- Role: lid of the magnet pot in a weighing cell. It keeps the magnet's stray field in, and stops the lever's upward travel.
- Datum: pot axis and top face; y points to the rear.
- Pot: soft iron, 46 mm outside, 34 mm bore, with a 22 mm wide slot across it for the lever's bridge.
- Bridge: rests 0.4 mm below the datum. A pan overload of 280 N, through the 39 to 1 lever, presses it up with 7.2 N.
- Moving parts that pass through: a screw head on a 7 mm washer, on the axis; a vane 8 × 1.5 mm at y 12.25, whose bend starts at y 10; two limp feed ribbons at x ±1, y −12 to −14.
- M3 screws at (−14.1, 14.1) and (14.1, −14.1).
- A solder terminal, 10 × 4 mm, sits on top at y −7.5.
- A sensor hangs 5.1 mm above the datum.
- Dry; 4,000 a year.

To hold the field in, the lid has to be iron like the pot. A flat disc of mild steel does it, laser cut and nickel plated against rust. It has the pot's own diameter, 46 mm, so it covers the whole rim.

At 3 mm thick it leaves 2.1 mm below the sensor. The lever's 7.2 N is little for such a plate, and its plain underside serves as the stop, 0.4 mm above the bridge.

The openings are kept small, since every hole lets field out. The middle one is 8.6 mm, which leaves 0.8 mm round the washer. The vane's slot is 10 × 5 mm, with 1 mm at each end of the vane. It reaches forward to y 9, so the rising bend does not catch its edge. A second slot of the same size lets the ribbons through without rubbing, because any drag on them would show in the reading. Between it and the middle hole enough flat remains for the terminal.

The part in OpenSCAD (millimetres):

```openscad
// Magnet cover.

$fn = 96;

FORK_T = 1.5;
BRIDGE_L = 20;
VANE_W = 8;
POT_D = 46;
COVER_T = 3;
POT_SCREWS = [for (a = [135, 315]) [20 * cos(a), 20 * sin(a)]];
VANE_Y = BRIDGE_L / 2 + 1.5 * FORK_T;

module rounded_rectangle(w, h, r) {
    offset(r = r)
        square([w - 2 * r, h - 2 * r], center = true);
}

module cover() {
    linear_extrude(height = COVER_T)
        difference() {
            circle(d = POT_D, $fn = 192);
            circle(r = 4.3);
            for (y = [VANE_Y - 0.75, -VANE_Y - 1])  // vane and feed ribbons
                translate([0, y])
                    rounded_rectangle(VANE_W + 2, 5, 1);
            for (p = POT_SCREWS)
                translate(p)
                    circle(r = 1.7);
        }
}

cover();
```
